- Covers the motor controller at the tip of a drone's arm and carries a lamp and an antenna mast.
- Datum, mm: the motor's upright axis crosses the arm's axis at 0; x outward, z up.
- Below: the motor's flange, 84 across, top at z -25, with a spigot 80.4 across that rises 2.5.
- The arm's clamp comes in from -x, 30 across.
- Controller board: 75 across, its top at z -12.4. Under it are M2.5 threads at (8, ±24.5).
- The lamp's posts come from +x with M3 threads at z -2 and 8, and clamp the mast against the cover. The lamp's lead enters at z 15, the antenna's on top at x 28.
- Rotor vibration to 72 Hz. Rain must not reach the board from above.
- Room: 90 across, z up to 30.
- 8,000 a year.

At 8,000 a year this cup is moulded in PC-ABS V0, with 1.6 mm walls and 0.7 degrees of draft. It stands on the motor's flange and slips over the spigot with 0.2 mm of play all round.

Two deep wells run from the top down to the board. Their screws pass through the board into the threads below, so one pair of screws holds cover and board, and screws of 10 mm are long enough.

A notch, 30.4 mm wide, opens downward round the arm's clamp, so the cover drops on from above. Its sides lean by 3 degrees, because the mould's halves shut on them.

Inside the outer wall a flat pad seats the heads of the two M3, which would otherwise bear on a curve. A slide forms these holes and the lamp's. The top is closed but for the 4 mm antenna hole, which the mast covers, and the two screw holes in the wells, which the screw heads cover but don't seal. The wells can't drain: left open to the sky, they would let rain stand up to 33 mm deep over the heads and seep down the screws to the board. So a soft silicone plug, 6.5 mm across and 6 mm long, is pressed flush into the 6.1 mm mouth of each well once the screws are tight. Its squeeze of 0.4 mm holds it there and shuts out the rain. To reach the screws again, the plugs are picked out.

CAD program (FreeCAD, mm):

```python
"""Pod cover."""

import math
import FreeCAD as App
import Part
from FreeCAD import Vector

SIDES = (1, -1)
CLEAR = {2.2: 2.5, 2.5: 2.9, 2.9: 3.2, 3: 3.4, 4: 4.5, 5: 5.5}  # clearance holes
WALL = 1.6
DRAFT = 0.5
SHUT_OFF = 3
BOARD = 1.6
POD_D, POD_TOP, POD_FOOT, POD_R = 84, 25.5, -25, 10
MOUNT_D = 30
ESC_Z = -14
ESC_HOLES = [(8, side * 24.5) for side in SIDES]
COAX_X = 28
MAST_SCREWS_Z = (-2, 8)
LAMP_LEAD_Z = 15
POD_DRAFT = 0.7  # the masts' saddles share it


def sin(degrees):
    return math.sin(math.radians(degrees))


def cos(degrees):
    return math.cos(math.radians(degrees))


def lean(height, angle=DRAFT):
    """How far a drafted wall leans over that height."""
    return height * math.tan(math.radians(angle))


def outline(points):
    """A face in the XZ plane through points (x, z) or (x, z, corner radius)."""
    places = [Vector(p[0], 0, p[1]) for p in points]
    corners = []
    for i, point in enumerate(points):
        at = places[i]
        if len(point) > 2:
            r = point[2]
            back = (places[i - 1] - at).normalize()
            ahead = (places[(i + 1) % len(places)] - at).normalize()
            half = back.getAngle(ahead) / 2
            reach = r / math.tan(half)
            middle = at + (back + ahead).normalize() * (r / math.sin(half) - r)
            corners.append((at + back * reach, middle, at + ahead * reach))
        else:
            corners.append((at,))
    edges = []
    for i, corner in enumerate(corners):
        if len(corner) > 1:
            edges.append(Part.Arc(*corner).toShape())
        edges.append(Part.LineSegment(corner[-1], corners[(i + 1) % len(corners)][0]).toShape())
    return Part.Face(Part.Wire(edges))


def span(middle, size):
    return middle - size / 2, middle + size / 2


def rods(d, points, axis, start, end):
    """Round bosses or holes along an axis."""
    direction = {"X": Vector(1, 0, 0), "Z": Vector(0, 0, 1)}[axis]
    return [
        Part.makeCylinder(d / 2, end - start, Vector(start, u, v) if axis == "X" else Vector(u, v, start), direction)
        for u, v in points
    ]


def turned(outside, inside=None):
    """A solid of revolution between two outlines."""
    inside = inside or [(0, outside[0][1]), (0, outside[-1][1])]
    points = [(d / 2, at, *r) for d, at, *r in outside + inside[::-1]]
    return outline(points).revolve(Vector(0, 0, 0), Vector(0, 0, 1), 360)


def sectors(radii, spoke, count, first, corner, start, end):
    """The windows between the spokes of a wheel with four spokes."""
    height = end - start
    base = Vector(0, 0, start)
    window = Part.makeBox(radii[1], radii[1], height, Vector(spoke / 2, spoke / 2, start))
    window = window.common(Part.makeCylinder(radii[1], height, base))
    window = window.cut(Part.makeCylinder(radii[0], height, base))
    upright = [e for e in window.Edges if abs(e.BoundBox.ZLength - height) < 0.01]
    window = window.makeFillet(corner, upright)
    return [window.rotated(Vector(0, 0, 0), Vector(0, 0, 1), first + i * 360 / count) for i in range(count)]


def drafted_rods(d, points, wide, narrow):
    """Moulded round features that narrow from wide to narrow along Z; d is their size at narrow."""
    height = wide - narrow
    return [Part.makeCone(d / 2, d / 2 + lean(height), height, Vector(x, y, narrow)) for x, y in points]


def drafted_patch(u, v, wide, narrow, true):
    """A moulded block that narrows from wide to narrow along Z; u and v give its size at true."""
    wires = []
    for z in (narrow, wide):
        grow = lean(z - true)
        x1, x2 = u[0] - grow, u[1] + grow
        y1, y2 = v[0] - grow, v[1] + grow
        wires.append(Part.makePolygon([
            Vector(x1, y1, z), Vector(x2, y1, z), Vector(x2, y2, z), Vector(x1, y2, z), Vector(x1, y1, z),
        ]))
    return Part.makeLoft(wires, True, True)


def arch(width, foot, x):
    """A notch round the X axis that opens downward; its sides lean, so that the mould's halves shut on them."""
    u, z = width / 2 * cos(SHUT_OFF), width / 2 * sin(SHUT_OFF)
    splay = u + lean(z - foot, SHUT_OFF)
    sides = Part.makePolygon([Vector(x, -u, z), Vector(x, -splay, foot), Vector(x, splay, foot), Vector(x, u, z)])
    crown = Part.Arc(Vector(x, u, z), Vector(x, 0, width / 2), Vector(x, -u, z)).toShape()
    return Part.Face(Part.Wire(sides.Edges + [crown]))


POST_SEAT, POD_WELL, MAST_SEAT = ESC_Z + BOARD + 2, 5.5, POD_D / 2 - WALL - 1


def pod_skin(inset=0.0):
    """The pod's drafted wall up to its rounded shoulder."""
    return [
        (POD_D - 2 * inset, POD_FOOT),
        (POD_D - 2 * inset - 2 * lean(POD_TOP - inset - POD_FOOT, POD_DRAFT), POD_TOP - inset, POD_R - inset),
    ]


def pod_room(inset=WALL):
    room = turned(pod_skin(inset) + [(61, POD_TOP - inset), (59, POD_TOP - inset - 1)])
    notch = arch(MOUNT_D + 0.4, POD_FOOT, -POD_D / 2 - 2).extrude(Vector(12, 0, 0))
    return [room, notch]


def pod_body():
    return turned(pod_skin() + [(58, POD_TOP), (57, POD_TOP - 1), (21, POD_TOP - 1), (20, POD_TOP - 0.3)])


cover = pod_body()
for room in pod_room():
    cover = cover.cut(room)

bosses = [turned(
    [(40, POD_TOP - WALL - 1.6), (41.2, POD_TOP - WALL - 0.9)],
    [(24, POD_TOP - WALL - 1.6), (22.8, POD_TOP - WALL - 0.9)],
)]
bosses += drafted_rods(POD_WELL + 2.4, ESC_HOLES, POD_TOP - 2, POST_SEAT - 0.6)  # posts onto the motor board
bosses += rods(6.4, ESC_HOLES, "Z", ESC_Z + BOARD, POST_SEAT)
bosses.append(drafted_patch(
    (MAST_SEAT, MAST_SEAT + 1.2), span(0, 8), POD_TOP - 7, MAST_SCREWS_Z[0] - 4, 1
))  # seat of the mast's screws
for boss in bosses:
    cover = cover.fuse(boss)
cover = cover.removeSplitter()

cuts = sectors((14, 18), 6, 4, 45, 1.5, POD_TOP - 1.8, POD_TOP)  # blind, so that no rain reaches the board
cuts += drafted_rods(POD_WELL, ESC_HOLES, POD_TOP, POST_SEAT)  # a silicone plug shuts each well's mouth against rain
cuts += rods(CLEAR[2.5], ESC_HOLES, "Z", ESC_Z, POST_SEAT)
cuts += rods(CLEAR[3], [(0, z) for z in MAST_SCREWS_Z], "X", 35, POD_D)
cuts += rods(3.5, [(0, LAMP_LEAD_Z)], "X", 35, POD_D)  # lamp lead
cuts += rods(4, [(COAX_X, 0)], "Z", POD_TOP - 5, POD_TOP)  # antenna lead
for tool in cuts:
    cover = cover.cut(tool)

result = cover.removeSplitter()
Part.show(result)
```
